A cord clutch sits on the calf of an ankle brace. This plate, on the leg side, carries the rest. Datum: drum axis on the plate's drum-side face; x right, y up, z to the drum.

- Drum: 45 mm across, z = 0.8 to 13.5. Bearing 13 × 4 mm, flange 15 × 1 on the drum side, 250 N.
- Keep the 2 mm cord on the drum from 70° to 290°.
- Stop the drum's 4 mm wide rib at radius 16.5, 5°; 1300 N at worst. The rib stands out from a web at z = 3.3.
- Pawl bush, 8 mm: (26.6, −7.1). Stop pin, 2.5 mm: (25.7, 3.4). Holder's tang, 5.5 × 2.5 mm, turned 30°: (32.1, −16.6).
- Three 5 mm posts: (±5, 30.5), (0, −41.5); countersunk M2.5 screws from behind.
- Nylon saddle, z = −5.5 to −9, with seats at −6.5; metal backing behind it. M3 screws at x = 3 and 19, y = −16 and 17, must not crush it. Cord pull 560 N.
- Light; 40 a year.

Many positions must agree, so the plate is milled from 6061-T6 and everything that locates the clutch's own parts is cut from the drum side in one set-up. The plate proper is 3 mm thick.

- **Guard:** a wall 1.3 mm thick and 10.3 mm high follows the drum from 70° to 290°. Its 0.4 mm gap is far less than the cord's 2 mm.
- **Stop:** a 5 mm lug, 2.6 mm high, catches the rib and passes 0.7 mm under the web. At 1300 N its shear is 66 MPa, but bending is worse: the rib bears on it from z = 0.8 to 2.6, so a 4 mm lug would see 1300 N × 1.7 mm / 6.28 mm³ = 352 MPa at the root, and 6061-T6 yields at 276 MPa. At 5 mm the root has 12.3 mm³ and sees 180 MPa, and the lug is still for rare blows only. Its centre is at (16.5, 1.9), 0.5 mm further back from the rib than the place given, so that the rib stops where a 4 mm lug there would stop it.
- **Bearing:** the flange lies in a 1 mm recess. The bearing stands 1 mm out behind, clear of the saddle thanks to the stand-offs.
- **Mounting:** four stand-offs, 6.5 mm across, end in 4.8 mm spigots that pass through the nylon and meet the backing. The screws clamp metal on metal.
- **Posts:** seats 1 mm deep take the side load off the screws.

Round windows between these features save weight.

The model, in CadQuery:

```python
"""Inner plate."""

import math
import cadquery as cq


def sin(angle):
    return math.sin(math.radians(angle))


def cos(angle):
    return math.cos(math.radians(angle))


def polar(radius, angle, centre=(0, 0)):
    return (centre[0] + radius * cos(angle), centre[1] + radius * sin(angle))


CLEAR = {2.5: 2.7, 3: 3.4, 4: 4.5}  # clearance hole for each thread
SINK = {2.5: 5.7, 3: 7.2}  # countersink for ISO 10642
LEAD = 0.3  # lead-in of shafts and seats
BUSH_D = 8
INNER_T = 3
PLATE_R, PLATE_BLEND = 24.5, 5
PLATE_CORNERS = [(0, -58.5, 5), (11, -22.5, 6), (38.5, -22.5, 8), (33, 9, 14), (10, 31, 10), (0, 47.5, 5), (-20, 13, 0), (-12, -19.5, 0)]
GUARD_R, GUARD_T, GUARD_ARC = 23.55, 1.3, (70, 220)  # shrouds the drum and keeps the cord on it: from that angle, so far round
INNER_GUARD_H = 10.3
POSTS = [(-5, 30.5), (5, 30.5), (0, -41.5)]
POST_D = 5
POST_SEAT = 1
PLATE_WINDOWS = [(0, -31.5, 9), (0, 38, 4)]  # x, y, across
INNER_WINDOWS = [(*polar(15.5, angle), 11) for angle in (42, 125, 180, 235)] + [(11.5, -7.5, 9)]
MOUNTS = [(x, y) for x in (3, 19) for y in (-16, 17)]
MOUNT_D = 6.5
MOUNT_H = 3.5
SPIGOT_D = 4.8
SADDLE_T = 2.5
BEARING_D = 13
BEARING_FLANGE_D = 15
BEARING_FLANGE_T = 1
BEARING_SEAT = BEARING_D - 0.01
BEARING_RECESS = BEARING_FLANGE_D + 0.2
DRUM_ANGLE = 26  # where the locked tooth stands
LUG_R = 16.5
LUG_ANGLE = 5
LUG_D = 5  # 4 would yield at the root
LUG_H = 2.6
LUG_AT = polar(0.5, 81, polar(LUG_R, LUG_ANGLE))  # so far back from the rib that it stops where a 4 mm lug at that radius and angle would stop it
PAWL_AT = polar(27.5, -15)
PAWL_HUB_R = 5
PAWL_LIFT = 15
PAWL_NOSE = [(18.2, -10, 12), (15.1, -0.3, 1.2), (12.85, -0.3, 0.6), (15.4, -14.5, 5)]  # radius and angle from the locked tooth, rounding
DETENT_ANGLE = -60
HOLDER_TANG = (5.5, 2.5)
HOLDER_PLAY = 0.1
HOLDER_AT = polar(11, DETENT_ANGLE, PAWL_AT)
STOP_PIN_ALONG = 8.5
STOP_PIN_D = 2.5
STOP_PIN_SEAT = 2.48


def rounded(corners, thickness):
    """A plate below z = 0 with (x, y, radius) corners, counter-clockwise."""
    body = cq.Workplane("XY").polyline([corner[:2] for corner in corners]).close().extrude(-thickness)
    for x, y, radius in corners:
        if radius:
            corner = cq.selectors.NearestToPointSelector((x, y, -thickness / 2))
            body = body.edges("|Z").edges(corner).fillet(radius)
    return body


def led_in_hole(d, depth):
    """The cutter for a hole down from the origin."""
    return (
        cq.Workplane("XZ")
        .polyline([(0, 0), (d / 2 + LEAD, 0), (d / 2, -LEAD), (d / 2, -depth), (0, -depth)])
        .close()
        .revolve(360, (0, 0, 0), (0, 1, 0))
    )


def tangent_point(point, radius, way):
    """Where a line from the point touches a circle about the origin."""
    reach, angle = math.hypot(*point), math.degrees(math.atan2(point[1], point[0]))
    return polar(radius, angle + way * math.degrees(math.acos(radius / reach)))


def pawl_corners():
    """The nose about the pawl's pivot, as it lies when engaged."""
    points = [polar(radius, DRUM_ANGLE + angle) for radius, angle, _ in PAWL_NOSE]
    return [(x - PAWL_AT[0], y - PAWL_AT[1], corner[2]) for (x, y), corner in zip(points, PAWL_NOSE)]


def stop_pin_place():
    """The pin touches the pawl's back when the pawl is lifted."""
    back = tangent_point(pawl_corners()[0][:2], PAWL_HUB_R, -1)
    normal = math.degrees(math.atan2(back[1], back[0])) - PAWL_LIFT
    return polar(STOP_PIN_ALONG, normal + 90, polar(PAWL_HUB_R + STOP_PIN_D / 2, normal, PAWL_AT))


STOP_PIN_AT = stop_pin_place()


def plate_blank():
    def meets_disc(edge):
        c = edge.Center()
        return c.x < 0 and abs(c.y) > 1 and abs(math.hypot(c.x, c.y) - PLATE_R) < 0.01

    disc = cq.Workplane("XY").circle(PLATE_R).extrude(-INNER_T)
    return rounded(PLATE_CORNERS, INNER_T).union(disc).edges("|Z").filter(meets_disc).fillet(PLATE_BLEND)


def holder_slot():
    length, width = [size + HOLDER_PLAY for size in HOLDER_TANG]
    return cq.Workplane("XY").center(*HOLDER_AT).slot2D(length, width, DETENT_ANGLE + 90).extrude(-INNER_T)


def guard():
    start, end = GUARD_ARC[0], sum(GUARD_ARC)
    middle = (start + end) / 2
    inner, outer = GUARD_R - GUARD_T / 2, GUARD_R + GUARD_T / 2
    return (
        cq.Workplane("XY")
        .moveTo(*polar(outer, start))
        .threePointArc(polar(outer, middle), polar(outer, end))
        .threePointArc(polar(GUARD_T / 2, end + 90, polar(GUARD_R, end)), polar(inner, end))
        .threePointArc(polar(inner, middle), polar(inner, start))
        .threePointArc(polar(GUARD_T / 2, start - 90, polar(GUARD_R, start)), polar(outer, start))
        .close()
        .extrude(INNER_GUARD_H)
    )


plate = plate_blank().cut(holder_slot())
for x, y, across in [*PLATE_WINDOWS, *INNER_WINDOWS]:
    plate = plate.cut(cq.Workplane("XY").center(x, y).circle(across / 2).extrude(-INNER_T))

plate = plate.union(guard())
plate = plate.union(cq.Workplane("XY").center(*LUG_AT).circle(LUG_D / 2).extrude(LUG_H))

under = cq.Workplane("XY", origin=(0, 0, -INNER_T)).pushPoints(MOUNTS)
plate = plate.union(under.circle(MOUNT_D / 2).extrude(-MOUNT_H))
plate = plate.union(under.circle(SPIGOT_D / 2).extrude(-(MOUNT_H + SADDLE_T)))
plate = plate.copyWorkplane(cq.Workplane("XY")).pushPoints(MOUNTS).hole(3)

plate = plate.cut(led_in_hole(STOP_PIN_SEAT, INNER_T).translate((*STOP_PIN_AT, 0)))
plate = plate.cut(led_in_hole(BUSH_D, INNER_T).translate((*PAWL_AT, 0)))

# For the drum's bearing and the posts
plate = plate.cut(cq.Workplane("XY").circle(BEARING_RECESS / 2).extrude(-BEARING_FLANGE_T))
plate = plate.cut(led_in_hole(BEARING_SEAT, INNER_T).translate((0, 0, -BEARING_FLANGE_T)))
for x, y in POSTS:
    plate = plate.cut(led_in_hole(POST_D, POST_SEAT).translate((x, y, 0)))

# Seen from below, y runs the other way
below = cq.Workplane(cq.Plane(origin=(0, 0, -INNER_T), xDir=(1, 0, 0), normal=(0, 0, -1)))
plate = (
    plate.copyWorkplane(below)
    .pushPoints([(x, -y) for x, y in POSTS])
    .cskHole(CLEAR[2.5], SINK[2.5], 90, INNER_T)
)

result = plate
```
